We need the upright that carries the free end of a positioner's tilting cradle, holds the control box, and forms the back wall of a guard over the pivot. 200 a year.

From the tilt axis, with y toward the upright table's side and z up:

- Rail top: z -439. Two ties, 63 x 40: y -222 to -159, top at -285; y -20 to 43, top at -275.
- Trunnion housing: 68 spigot on the axis, four M8 on 85, 3.5 kN with a centred full load.
- Guard: covers y -122 to 74 and z -142 to 52, with its upper corners cut by 29 (at -y) and 16. M6 screws at (-132, -86), (-132, -7), (84, -125), (84, -55).
- Control box: M6 at y -199 and 17, z -266 and -176.
- M16 cable glands: (4, -298), (4, -240).

The inner face stands 236 from the table's axis, which passes 30 to the -y side of the tilt axis when level. Work bolts sweep whatever lies over 90 from the tilt axis along the table's normal, out to radius 245, between 47 degrees back and 92 forward.

Two demands meet at the head: the bolts need its room, and the guard needs it as a wall. Cutting the corners away would open the guard, so I keep the outline whole and mill the inner face.

The bolts reach 245 mm and the face stands at 236, so they enter by 9. The pockets are 10 deep, which leaves 1 mm of clearance and, in a 12 mm plate, a 2 mm wall. One guard screw at the sloping shoulder needs more thread than that. The bolts enter less than 4 mm there, so a step 4 deep leaves 8 mm of metal for the M6. The pockets' corners have an 11 mm radius, for a stout cutter.

The blank is laser-cut S235. The pivot bore is machined in the flat plate, with a 0.5 mm lead-in on the outer side. The housing's M8 screws enter the plate by 8 mm, one diameter of thread.

The part in OpenSCAD (millimetres):

```openscad
// Right side plate. Its z = 0 is the inner face.
//
// Its x runs along the brief's y, and its y runs up from the floor; the tilt axis, the brief's datum, is at (20, 485).

$fn = 96;
eps = 0.01;

PIVOT_Y = 20;  // the tilt axis
PIVOT_Z = 485;
TILT_BACK = 45;
OVERTRAVEL = 2;  // from a limit switch to its hard stop
LEAD_IN = 0.5;
CHANNEL_H = 40;
FOOT_T = 6;
BASE_TOP = FOOT_T + CHANNEL_H;
PLATE_T = 12;
PLATE_TOP = 537;
PLATE_CORNER = 3;
SIDE_OUTLINE = [
    [-213, BASE_TOP], [153, BASE_TOP], [66, 138], [66, 280], [120, 334],
    [120, 500], [83, PLATE_TOP], [-80, PLATE_TOP], [-213, 393]
];  // [y, z]
HEAD_R = 88;  // from the tilt axis to the relieved edges
HEAD_FOOT = 445;
HEAD_KNEE = 500;
RELIEF_CORNER = 11;
RELIEF_RUN_OUT = 40;
// at the shoulder: a shallow step behind the guard's screw, and the full depth above it
RELIEF_FLOORS = [472, 487];
RELIEF_DEPTHS = [4, 10];
PIVOT = [PIVOT_Y, PIVOT_Z];
GLAND_D = 16;
TILT_CABLE = [24, 187];  // glands in the side plates
TURN_CABLE = [24, 245];
PIVOT_BORE = 68;
PIVOT_SCREWS = circle_of(4, 85, 45);
GUARD_FRONT = -102;
GUARD_REAR = 94;
GUARD_SCREW_OUT = 10;
GUARD_FRONT_ZS = [399, 478];
GUARD_REAR_ZS = [360, 430];  // the rear screws stand under the plate's relief
GUARD_SCREWS = [
    for (z = GUARD_FRONT_ZS) [GUARD_FRONT - GUARD_SCREW_OUT, z],
    for (z = GUARD_REAR_ZS) [GUARD_REAR + GUARD_SCREW_OUT, z]
];
BOX_AT = [-71, 244];
BOX_SCREWS = grid_of(216, 90, [0, 20]);  // from the box's middle

function polar(radius, angle, centre = [0, 0]) =
    centre + radius * [cos(angle), sin(angle)];

function circle_of(count, diameter, start = 0) =
    [for (k = [0 : count - 1]) polar(diameter / 2, start + 360 * k / count)];

function grid_of(across, along, centre = [0, 0]) =
    [for (i = [-1, 1], j = [-1, 1]) centre + [i * across / 2, j * along / 2]];

// The arc that rounds corner p, between its neighbours a and b.
function corner_arc(a, p, b, r) =
    let (
        u = (a - p) / norm(a - p),
        v = (b - p) / norm(b - p),
        half = acos(u * v) / 2,
        centre = p + (u + v) / norm(u + v) * r / sin(half),
        from = p + u * r / tan(half) - centre,
        start = atan2(from.y, from.x),
        turn = (cross(-u, v) > 0 ? 1 : -1) * (180 - 2 * half),
        steps = ceil($fn * abs(turn) / 360)
    )
    [for (k = [0 : steps]) polar(r, start + turn * k / steps, centre)];

// A polygon's points with a radius for each corner; 0 leaves it sharp.
function rounded(corners, radii) =
    let (n = len(corners))
    [for (i = [0 : n - 1])
        each radii[i] > 0
            ? corner_arc(corners[(i + n - 1) % n], corners[i], corners[(i + 1) % n], radii[i])
            : [corners[i]]];

// What the work's bolts sweep of a side plate at the back stop, down to z = floor_z.
function shoulder_relief(floor_z) =
    let (
        tilt = TILT_BACK + OVERTRAVEL,
        top = PLATE_TOP + RELIEF_RUN_OUT,
        edge = polar(HEAD_R, 90 + tilt, PIVOT),
        slope = tan(tilt),
        foot = edge.x + (floor_z - edge.y) / slope
    )
    [
        [foot, floor_z],
        [edge.x + (top - edge.y) / slope, top],
        [foot - 1.5 * RELIEF_RUN_OUT, top],
        [foot - 1.5 * RELIEF_RUN_OUT, floor_z]
    ];

// What they sweep with the table upright.
function head_relief() =
    let (y = PIVOT_Y + HEAD_R, top = PLATE_TOP + RELIEF_RUN_OUT)
    [
        [y, HEAD_FOOT],
        [y + RELIEF_RUN_OUT, HEAD_FOOT - RELIEF_RUN_OUT],
        [y + RELIEF_RUN_OUT, top],
        [y + HEAD_KNEE - top, top],
        [y, HEAD_KNEE]
    ];

module side_outline() {
    polygon(rounded(SIDE_OUTLINE,
        [for (p = SIDE_OUTLINE) p.y > BASE_TOP + 1 ? PLATE_CORNER : 0]));
}

module relief(corners, depth) {
    translate([0, 0, -eps])
        linear_extrude(depth + eps)
            polygon(rounded(corners, [for (p = corners) RELIEF_CORNER]));
}

module holes(places, d) {
    for (p = places)
        translate([p.x, p.y, -eps])
            cylinder(d = d, h = PLATE_T + 2 * eps);
}

module pivot_bore() {
    r = PIVOT_BORE / 2;
    translate([PIVOT.x, PIVOT.y, 0]) {
        translate([0, 0, -eps])
            cylinder(r = r, h = PLATE_T + 2 * eps, $fn = 192);
        translate([0, 0, PLATE_T - LEAD_IN])
            cylinder(r1 = r, r2 = r + LEAD_IN + eps, h = LEAD_IN + eps, $fn = 192);
    }
}

difference() {
    linear_extrude(PLATE_T)
        side_outline();
    for (i = [0, 1])
        relief(shoulder_relief(RELIEF_FLOORS[i]), RELIEF_DEPTHS[i]);
    relief(head_relief(), RELIEF_DEPTHS[1]);
    pivot_bore();
    translate(PIVOT)
        holes(PIVOT_SCREWS, 8);
    holes(GUARD_SCREWS, 6);
    translate(BOX_AT)
        holes(BOX_SCREWS, 6);
    holes([TILT_CABLE, TURN_CABLE], GLAND_D);
}
```
